We need the foot of a six-axis robot arm, 3,000 a year. Measure from the centre of the mounting face.

Below: a plate, 390 mm wide, with four M16 threads on a 298 mm square and 10 mm dowels at x = ±155. Under the motor it has a 140 mm square window with a bolted cover.

Above, at 252 mm: a reducer with a 190 mm body, a 236 mm flange and ten M10 screws on a 214 mm circle. Under it turns a 174 mm gear, which with its screw heads reaches down to 219 mm. On the same axis below the gear come a 78 × 10 mm bearing, a 72 × 8 mm shaft seal and a 50 mm cable tube.

A motor, 130 mm square and 187 mm long, stands 105 mm ahead of the axis with its shaft up: 110 mm pilot, M8 on a 145 mm circle. It must come out downward. Cables enter through a rear opening of 184 × 138 mm, which a 218 × 172 mm panel with six M5 screws covers. On the left, centred 20 mm ahead of the axis and 105 mm up, a 112 mm round hatch with four M5 screws gives access to the cables. A battery case goes on the front, centred at x = -42 and 82 mm up, with two M5 screws 98 mm apart. An optional stop for the turning axis needs two M10 threads on top, at x = ±20 and 175 mm ahead.

Peaks are 1,500 Nm tilting and 1,000 Nm twisting. Expect coolant mist.

This part stands still, so weight matters little and rigidity does. Grey iron, sand-cast, gives a closed box with 8 mm walls at this volume. The box is open underneath, which lets the core out and the motor down.

The 340 mm square foot is 19 mm thick. Tilting across a diagonal loads one M16 with only 1,500 / 0.421 = 3.6 kN.

Reducer pilot, gear chamber, bearing seat and seal seat are all bored from the top, so one clamping keeps them in line. The chamber is 182 mm wide and leaves the gear 4 mm all round. The motor's seat, at 197 mm, is machined from below.

The wall bulges 27 mm ahead of the foot to enclose the motor. It runs down to the sole and is faced with it, so the mounting plate and its window's cover close the room. A 14 mm bar cast across the inside takes the cable ties.

The two grease ports sit at 224 mm. At 230 mm their 6 mm ways would cut 1 mm into the ends of the M10 holes at x = ±107, and grease could creep out along the threads. At 224 mm they leave over 2 mm of iron even under the drill points.

CAD program (CadQuery, mm):

```python
"""Base."""

import math
import cadquery as cq

METRIC = {5: (0.8, 4.2, 5.5), 8: (1.25, 6.8, 9), 10: (1.5, 8.5, 11), 16: (2, 14, 18)}  # pitch, drill, clear
LEAD_IN, DRAFT, PRESS = 0.5, 1.5, 0.01
SLOT_PLAY = 1  # each way, of the dowel that stands in a slot
MARK_D, MARK_DEPTH = 3, 2.5  # witness marks, in line across each joint at its zero
FOOT, FOOT_THICK, FOOT_SEAT, FOOT_BOLTS = 340, 19, 17, 298
BASE_PLAN = [(117, -169), (135, -80), (135, 105), (102, 197)]  # right half, at the foot
BASE_EAVES, BASE_HEIGHT, BASE_RING, BASE_NOSE = 198, 252, 250, 218
BASE_WALL, BASE_DECK, J1_MOTOR_SEAT, J1_GEAR_FLOOR = 8, 192, 197, 218
BASE_REAR, BASE_SIDE, BASE_FRONT = -175, -138, 200  # machined pads
TIE_BAR_AT, TIE_BAR_HEIGHT = -62, 50
PANEL_WIDTH = 218
PANEL_HEIGHT = 172
PANEL_MIDDLE = 108
PANEL_WINDOW = (184, 138)
HATCH_AT = (20, 105)
HATCH_D = 112
BATTERY_AT, BATTERY_BOX = (-42, 82), (84, 84, 64)
J1_TUBE_D = 50
TIE_TONGUE = 28
LARGE_SQUARE, LARGE_PILOT, LARGE_SPIGOT, LARGE_CIRCLE, LARGE_BOLT, LARGE_CORD = 130, 110, 5, 145, 8, 2  # J1 motor
J1_RV_FLANGE, J1_RV_BODY, J1_RV_CIRCLE, J1_RV_COUNT, J1_RV_BOLT = 236, 190, 214, 10, 10  # J1 reducer
B6812 = (60, 78, 10)
J1_SEAL = (J1_TUBE_D, 72, 8)
GROOVE_DEPTH, GROOVE_WIDTH = 0.75, 1.4  # of a face seal, in cords
J1_MODULE, J1_PINION, J1_WHEEL = 1.5, 26, 114  # teeth of the pinion and the wheel
X, Y, Z = cq.Vector(1, 0, 0), cq.Vector(0, 1, 0), cq.Vector(0, 0, 1)


def facing(origin, way):
    """The workplane that looks along way; on upright faces its y points up."""
    return cq.Workplane(cq.Plane(origin, X if abs(way.z) > 0.99 else Z.cross(way), way))


def bolt_circle(diameter, count, start=0):
    angles = [math.radians(start + 360 * k / count) for k in range(count)]
    return [(diameter / 2 * math.cos(a), diameter / 2 * math.sin(a)) for a in angles]


def rounded(width, height, radius):
    return cq.Sketch().rect(width, height).vertices().fillet(radius)


def boss(seat, diameter, depth):
    """A round pad whose face lies in the seat and which widens behind it."""
    foot = diameter / 2 + depth * math.tan(math.radians(DRAFT))
    return cq.Solid.makeCone(diameter / 2, foot, depth, seat.plane.origin, seat.plane.zDir * -1)


def tap(body, seat, points, d, depth, fine=None):
    """Cuts threads and the deeper holes under them; fine: pitch, if not coarse."""
    pitch, drill = (fine, d - fine) if fine else METRIC[d][:2]
    return body.copyWorkplane(seat).pushPoints(points).cboreHole(drill, d, depth, depth + 2 * pitch)


J1_OFFSET = J1_MODULE * (J1_PINION + J1_WHEEL) / 2
BASE_TOP, BASE_SOLE, BASE_CEILING = facing((0, 0, BASE_HEIGHT), Z), facing((0, 0, 0), Z * -1), facing((0, J1_OFFSET, BASE_DECK), Z * -1)
PANEL_SEAT, HATCH_SEAT = facing((0, BASE_REAR, PANEL_MIDDLE), Y * -1), facing((BASE_SIDE, *HATCH_AT), X * -1)
BATTERY_SEAT = facing((BATTERY_AT[0], BASE_FRONT, BATTERY_AT[1]), Y)
J1_MOTOR_FACE = facing((0, J1_OFFSET, J1_MOTOR_SEAT), Z * -1)
J1_CHAMBER = BASE_HEIGHT - J1_GEAR_FLOOR
BASE_GREASE = [facing((side * (BASE_RING / 2 + 8), 0, 224), X * side) for side in (1, -1)]  # their ways pass under the M10 holes
BASE_EARTH = facing((70, TIE_BAR_AT - 12, TIE_BAR_HEIGHT), Y * -1)


def plan_points(height, inset=0):
    """The ends of the rounded corners in the wall's outline at a height."""
    lean = inset + (height - FOOT_THICK) * math.tan(math.radians(DRAFT))
    half = [(x - lean, y - lean * math.copysign(1, y) * (abs(y) > 150)) for x, y in BASE_PLAN]
    points = [cq.Vector(x, y, 0) for x, y in half + [(-x, y) for x, y in half[::-1]]]
    ends = []
    for before, here, after in zip([points[-1], *points], points, [*points[1:], points[0]]):
        come, go = (here - before).normalized(), (after - here).normalized()
        reach = 9 * math.tan(come.getAngle(go) / 2)
        ends += [here - come * reach, here + go * reach]
    return [(end.x, end.y) for end in ends]


def base_plan(height, inset=0):
    """The wall's outline at a height."""
    ends = plan_points(height, inset)
    plan = cq.Workplane("XY", origin=(0, 0, height)).moveTo(*ends[-1])
    for start, end in zip(ends[::2], ends[1::2]):
        plan = plan.lineTo(*start).tangentArcPoint(end, relative=False)
    return plan.close().val()


def base_outside():
    eaves = base_plan(BASE_EAVES)
    ends = plan_points(BASE_EAVES)
    angles = [math.degrees(math.atan2(y, x)) for x, y in [ends[-1], *ends[:-1]]]
    ring = cq.Wire.assembleEdges([
        cq.Edge.makeCircle(BASE_RING / 2, cq.Vector(0, 0, BASE_HEIGHT - 7), Z, a, b)
        for a, b in zip(angles, [*angles[1:], angles[0]])
    ])
    # hood over the motor
    hood = (
        cq.Workplane("XY", origin=(0, 145, BASE_EAVES - 4))
        .placeSketch(rounded(184, 90, 10))
        .extrude(BASE_NOSE - BASE_EAVES + 4, taper=DRAFT)
        .faces(">Z").edges().fillet(5)
    )
    base = (
        cq.Workplane("XY")
        .placeSketch(rounded(FOOT, FOOT, 21))
        .extrude(FOOT_THICK, taper=DRAFT)
        .union(cq.Workplane(obj=cq.Solid.makeLoft([base_plan(0), eaves], True)))  # ahead of the foot the wall runs down to the sole
        .union(cq.Workplane(obj=cq.Solid.makeLoft([eaves, ring], True)))  # faceted roof
        .union(cq.Workplane(obj=boss(BASE_TOP, BASE_RING - 2, 12)))
        .union(hood)
        .union(PANEL_SEAT.placeSketch(rounded(PANEL_WIDTH + 2, PANEL_HEIGHT + 2, 6)).extrude(-14))
        .union(BATTERY_SEAT.placeSketch(rounded(BATTERY_BOX[0] + 14, BATTERY_BOX[1] + 30, 6)).extrude(-10))
        .union(cq.Workplane(obj=boss(HATCH_SEAT, HATCH_D + 4, 10)))
    )
    for port in BASE_GREASE:
        base = base.union(cq.Workplane(obj=boss(port, 18, 14)))
    return base


def base_room():
    # bar to which the harness is tied
    bar = cq.Workplane("YZ", origin=(0, TIE_BAR_AT, TIE_BAR_HEIGHT)).circle(7).extrude(FOOT / 2, both=True)
    # knobbed tongue for a cable tie
    tongue = (
        facing((0, TIE_BAR_AT - 1, TIE_BAR_HEIGHT - 5), Z * -1)
        .polyline([(0, 0), (6, 0), (6, TIE_TONGUE - 5), (6.5, TIE_TONGUE - 4), (6.5, TIE_TONGUE - 1), (5.5, TIE_TONGUE), (0, TIE_TONGUE)])
        .close()
        .revolve(360, (0, 0), (0, 1))
    )
    return (
        cq.Workplane(obj=cq.Solid.makeLoft([base_plan(-30, BASE_WALL), base_plan(BASE_DECK, BASE_WALL)], True))
        .faces(">Z").edges().fillet(5)
        .cut(bar)
        .cut(tongue)
        .cut(cq.Workplane(obj=boss(BASE_EARTH, 18, 20)))
        .union(PANEL_SEAT.workplane(offset=6).placeSketch(rounded(*PANEL_WINDOW, 12)).extrude(-30))
        .union(HATCH_SEAT.workplane(offset=6).circle((HATCH_D - 30) / 2).extrude(-28))
    )


def base_bores():
    """The stepped bore for the reducer, bearing, seal and tube of J1."""
    body, bearing, seal = J1_RV_BODY / 2, (B6812[1] - PRESS) / 2, J1_SEAL[1] / 2
    shelf = J1_CHAMBER + B6812[2]
    through = BASE_HEIGHT - BASE_DECK + 1
    return (
        cq.Workplane("XZ", origin=(0, 0, BASE_HEIGHT))
        .polyline([
            (0, 0), (body + LEAD_IN, 0), (body, -LEAD_IN), (body, -7),
            (91, -7), (91, -J1_CHAMBER),
            (bearing + LEAD_IN, -J1_CHAMBER), (bearing, -J1_CHAMBER - LEAD_IN), (bearing, -shelf),
            (seal + LEAD_IN, -shelf), (seal, -shelf - LEAD_IN), (seal, -J1_CHAMBER - 19),
            (28, -J1_CHAMBER - 19), (28, -through), (0, -through),
        ])
        .close()
        .revolve(360, (0, 0), (0, 1))
    )


def motor_bores():
    """The recess for a motor's O-ring, the bore for its pilot and the room for its pinion."""
    recess = GROOVE_DEPTH * LARGE_CORD
    groove, pilot = LARGE_PILOT / 2 + GROOVE_WIDTH * LARGE_CORD, LARGE_PILOT / 2
    return (
        cq.Workplane("XZ", origin=(0, J1_OFFSET, J1_MOTOR_SEAT))
        .polyline([
            (0, 0), (groove, 0), (groove, recess),
            (pilot + LEAD_IN, recess), (pilot, recess + LEAD_IN), (pilot, LARGE_SPIGOT + 1),
            (23, LARGE_SPIGOT + 1), (23, 40), (12, 40), (12, 46), (0, 46),
        ])
        .close()
        .revolve(360, (0, 0), (0, 1))
    )


base = base_outside().cut(base_room()).cut(base_bores())
base = tap(base, BASE_TOP, bolt_circle(J1_RV_CIRCLE, J1_RV_COUNT), J1_RV_BOLT, 17)
base = (
    base.copyWorkplane(cq.Workplane("XY", origin=(0, 0, FOOT_THICK)))
    .rarray(FOOT_BOLTS, FOOT_BOLTS, 2, 2)
    .cboreHole(METRIC[16][2], 32, FOOT_THICK - FOOT_SEAT, FOOT_THICK)
)

# motor seat
base = (
    base.copyWorkplane(BASE_CEILING)
    .placeSketch(rounded(LARGE_SQUARE + 2, LARGE_SQUARE + 2, 12))
    .cutBlind(BASE_DECK - J1_MOTOR_SEAT)
    .cut(motor_bores())
)
base = tap(base, J1_MOTOR_FACE, bolt_circle(LARGE_CIRCLE, 4, 45), LARGE_BOLT, 15)

# seats for two dowels: a slot that points at the second, and a reamed hole
base = base.copyWorkplane(BASE_SOLE).pushPoints([(155, 0)]).slot2D(10 + 2 * SLOT_PLAY, 10).cutBlind(-12)
base = base.copyWorkplane(BASE_SOLE).pushPoints([(-155, 0)]).cboreHole(10 - 0.2, 10, 12, 12 + 0.7)

base = tap(base, PANEL_SEAT, [(x, y) for x in (-100, 0, 100) for y in (-78, 78)], 5, 9)
base = tap(base, HATCH_SEAT, bolt_circle(HATCH_D - 14, 4, 45), 5, 9)
base = tap(base, BATTERY_SEAT, [(0, 49), (0, -49)], 5, 9)
base = base.copyWorkplane(BATTERY_SEAT).pushPoints([(38, 0)]).hole(12, 20)
for port in BASE_GREASE:
    base = tap(base, port, [(0, 0)], 10, 10, 1)
    base = base.copyWorkplane(port).pushPoints([(0, 0)]).hole(6, 44)
base = tap(base, cq.Workplane("XY", origin=(0, 0, BASE_NOSE)), [(-20, 175), (20, 175)], 10, 14)
base = tap(base, BASE_EARTH, [(0, 0)], 5, 10)
base = base.copyWorkplane(BASE_TOP).pushPoints([(0, -J1_RV_FLANGE / 2 - 3)]).hole(MARK_D, MARK_DEPTH)

result = base
```
